The last gear in a pump's counter spins a ring magnet past two sensors.

It runs on a fixed 2 mm steel pin; z counts from its inner end, where a boss stops it.

- Magnet: brittle ferrite ring, 13 mm outside, 5 mm bore, 4 mm thick, to sit at z 0 to 4. It must not be stressed.
- Driving gear: acetal, 24 teeth, module 0.5, 20°, profile shift -0.3, at z 5 to 7.5. Centre distance 9 mm; the rotor turns twice as fast.
- Housing wall at z = 13.7.
- Up to 32 turns a second, negligible torque, dry; 4,000 a year.
- The magnet must never slip against the teeth.

Half of 24 teeth is 12, and that suits the 9 mm centre distance. A plain 12-tooth pinion would be undercut, so it has a +0.3 profile shift, which cancels the driver's -0.3.

Ferrite cracks if it is pressed on. The magnet therefore slips over a 4.9 mm spigot with 0.1 mm for adhesive and rests against the ends of the teeth, which stand out to 7.3 mm. I mould the rotor in PA6 because it takes adhesive far better than acetal. It also makes an unlike pair with the acetal driver, which helps two dry plastic gears to wear less.

The teeth run from z 4 to 8, overlapping the driver at both ends. A 4.4 mm hub carries on to 13.4 mm, so the long bore holds the magnet from wobbling and leaves 0.3 mm to the wall. The bore is 2.15 mm, countersunk at its outer end.

CAD program (FreeCAD, mm):

```python
"""Rotor."""

import math

import FreeCAD as App
import Part
from FreeCAD import Vector

DRAFT = 0.6
MODULE = 0.5
SHIFT = 0.3
BACKLASH = 0.08
ROTOR_TEETH = 12
TRAIN_H = 13.4
AXLE_D = 2
MAGNET_BORE = 5
MAGNET_H = 4


def lean(height):
    """How far a drafted wall moves in over its height."""
    return abs(height) * math.tan(math.radians(DRAFT))


def polar(r, angle, z):
    return Vector(r * math.cos(math.radians(angle)), r * math.sin(math.radians(angle)), z)


def teeth(count, shift, z0, z1):
    """Involute spur teeth, 20 degrees."""
    pitch, angle = MODULE * count / 2, math.radians(20)
    base, root, tip = pitch * math.cos(angle), pitch + MODULE * (shift - 1.25), pitch + MODULE * (shift + 1)
    radii = [base, (base + tip) / 2, tip]
    half = (MODULE * (math.pi / 2 + 2 * shift * math.tan(angle)) - BACKLASH / 2) / (2 * pitch) + math.tan(angle) - angle
    widths = [math.degrees(half - math.tan(math.acos(base / r)) + math.acos(base / r)) for r in radii]
    edges = []
    for i in range(count):
        a = 360 * i / count
        right = [polar(r, a - w, z0) for r, w in zip(radii, widths)]
        left = [polar(r, a + w, z0) for r, w in zip(radii, widths)]
        root_right = polar(root, a - widths[0], z0)
        root_left = polar(root, a + widths[0], z0)
        root_next = polar(root, a + 360 / count - widths[0], z0)
        edges += [
            Part.makeLine(root_right, right[0]),
            Part.Arc(*right).toShape(),
            Part.makeLine(right[2], left[2]),
            Part.Arc(left[2], left[1], left[0]).toShape(),
            Part.makeLine(left[0], root_left),
            Part.makeLine(root_left, root_next),
        ]
    return Part.Face(Part.Wire(edges)).extrude(Vector(0, 0, z1 - z0))


def axle_bore():
    sink_r = AXLE_D / 2 + 0.4
    sink_h = sink_r / math.tan(math.radians(30 / 2))
    bore = Part.makeCylinder((AXLE_D + 0.15) / 2, TRAIN_H + 2, Vector(0, 0, -1))
    sink = Part.makeCone(0, sink_r, sink_h, Vector(0, 0, TRAIN_H - sink_h))
    return bore, sink


rotor = Part.makeCylinder((MAGNET_BORE - 0.1) / 2, MAGNET_H)
rotor = rotor.fuse(teeth(ROTOR_TEETH, SHIFT, MAGNET_H, MAGNET_H + 4))
boss_h = TRAIN_H - (MAGNET_H + 4)
rotor = rotor.fuse(Part.makeCone(4.4 / 2, 4.4 / 2 - lean(boss_h), boss_h, Vector(0, 0, MAGNET_H + 4)))
for tool in axle_bore():
    rotor = rotor.cut(tool)

result = rotor.removeSplitter()
Part.show(result)
```
